- Closes the front of a drone's battery bay, stiffens it sideways and carries the battery's socket.
- Datum: body centre in the arms' plane; x left, y aft, z up, mm.
- Side walls: inner faces x=±74.5, with M3 screws from outside at y=-86.8, z=-34 and -90.
- Deck underside z=-23, with 4 mm rivets at x=±21, y=-89.8.
- Socket: flange seats on the aft face at y=-78.8, centred at z=-42; body 30 × 15, two M3 screws at x=±20.
- Ribs on the floor at x=-56, 0 and 56 rise to z=-89.8 where this wall crosses them.
- Loads: the 4.1 kg battery gives 40 N sideways for each g, and pushes on the socket when it goes in.
- Cooling air passes through.
- 400 needed a year.

To keep the bay from leaning, the web must be tied on three sides. One blank of 1.2 mm 5052-H32 is folded three times: a 14 mm flange on each side wall and a head flange, 60 mm wide, riveted under the deck. All three point forward, away from the battery.

Beside the head the web ends 4 mm below the deck, clear of the head's bend. The side flanges carry clinched M3 nuts, so their screws go in from outside the side walls.

The socket's opening has 0.3 mm a side. Three windows let air through and save weight: two of 30 × 40 mm and one of 46 × 18 mm, all with 8 mm corners. The foot is cut away up to z=-88, which clears the floor ribs by 1.8 mm and leaves a leg at each side for the lower screws.

The part in CadQuery (millimetres):

```python
"""Cross bulkhead."""

import cadquery as cq

M3_CLEAR = 3.4
RIVET_HOLE = 4.1
CLINCH = {3: (4.2, 6.3, 1.5), 4: (5.4, 7.9, 2)}  # thread: shank, body, height
WALL = 1.8
STERN = 146
DOOR_DEPTH = 20
PAD_GAP = 6.5
STEM = (34, 42, 9)
DECK_T, SHEET_T, BEND_R = 2, 1.2, 1.2
DECK_TOP = -STEM[1] / 2
DECK_UNDER = DECK_TOP - DECK_T
WEB_X = 74.5
BOLT_X = 84
BATTERY = (146, 230, 68)
POWER_GAP = 1.5
BATTERY_FRONT = STERN + DOOR_DEPTH - WALL - PAD_GAP - BATTERY[1]
POWER_Z = -42
POWER_BODY = (30, 15, 18)
POWER_FLANGE = (50, 17, 5)
POWER_SCREW_X = 20
BRACKET_W, BRACKET_FOOT, BRACKET_RIVET = 60, 19, (21, 11)  # the cross bulkhead's head flange
BRACKET_Y = BATTERY_FRONT - POWER_GAP - POWER_FLANGE[2]
CROSS_TOP, CROSS_FOOT, CROSS_FLANGE, CROSS_SCREW, CROSS_SCREW_ZS = -27, -96, 14, 8, (-34, -90)
CROSS_ARCH = (60, 67, -88)  # over the battery's stops: half width above and below, height
CROSS_WINDOWS = ((-48, -58, 30, 40), (0, -69, 46, 18), (48, -58, 30, 40))  # x, z, width, height

BRACKET_RIVETS = [(side * BRACKET_RIVET[0], BRACKET_Y - BRACKET_RIVET[1]) for side in (-1, 1)]
CROSS_SPOTS = [(BRACKET_Y - CROSS_SCREW, z) for z in CROSS_SCREW_ZS]


def web_block(inset):
    """The block inside the web and its side flanges, inset from their outside."""
    return (
        cq.Workplane("XY", origin=(0, BRACKET_Y - CROSS_FLANGE, CROSS_FOOT))
        .box(2 * (WEB_X - inset), CROSS_FLANGE - inset, CROSS_TOP - CROSS_FOOT, centered=(True, False, False))
        .edges("|Z and >Y")
        .fillet(BEND_R + SHEET_T - inset)
    )


def head_block(inset):
    """The block under the head flange, inset from its outside."""
    return (
        cq.Workplane("XY", origin=(0, BRACKET_Y - BRACKET_FOOT, CROSS_TOP))
        .box(BRACKET_W, BRACKET_FOOT - inset, DECK_UNDER - CROSS_TOP - inset, centered=(True, False, False))
        .edges(">Y and >Z")
        .fillet(BEND_R + SHEET_T - inset)
    )


def web_plane():
    return cq.Workplane("XZ", origin=(0, BRACKET_Y, 0))


def window(x, z, width, tall, radius):
    """A rounded rectangle through the web."""
    return web_plane().center(x, z).rect(width, tall).extrude(SHEET_T).edges("|Y").fillet(radius)


web = web_block(0).cut(web_block(SHEET_T))
head = head_block(0).cut(head_block(SHEET_T))
wall = web.union(head)

# What is cut out of the cross bulkhead's web
wall = wall.cut(window(0, POWER_Z, POWER_BODY[0] + 0.6, POWER_BODY[1] + 0.6, 2))
wall = wall.cut(
    web_plane()
    .pushPoints([(-POWER_SCREW_X, POWER_Z), (POWER_SCREW_X, POWER_Z)])
    .circle(M3_CLEAR / 2)
    .extrude(SHEET_T)
)
for x, z, width, tall in CROSS_WINDOWS:
    wall = wall.cut(window(x, z, width, tall, 8))
above, below, height = CROSS_ARCH
wall = wall.cut(
    web_plane()
    .polyline([(below, CROSS_FOOT), (above, height), (-above, height), (-below, CROSS_FOOT)])
    .close()
    .extrude(SHEET_T)
    .edges("|Y and >Z")
    .fillet(4)
)

rivets = (
    cq.Workplane("XY", origin=(0, 0, DECK_UNDER))
    .pushPoints(BRACKET_RIVETS)
    .circle(RIVET_HOLE / 2)
    .extrude(2 * SHEET_T, both=True)
)
screws = cq.Workplane("YZ").pushPoints(CROSS_SPOTS).circle(CLINCH[3][0] / 2).extrude(BOLT_X, both=True)

result = wall.cut(rivets).cut(screws)
```
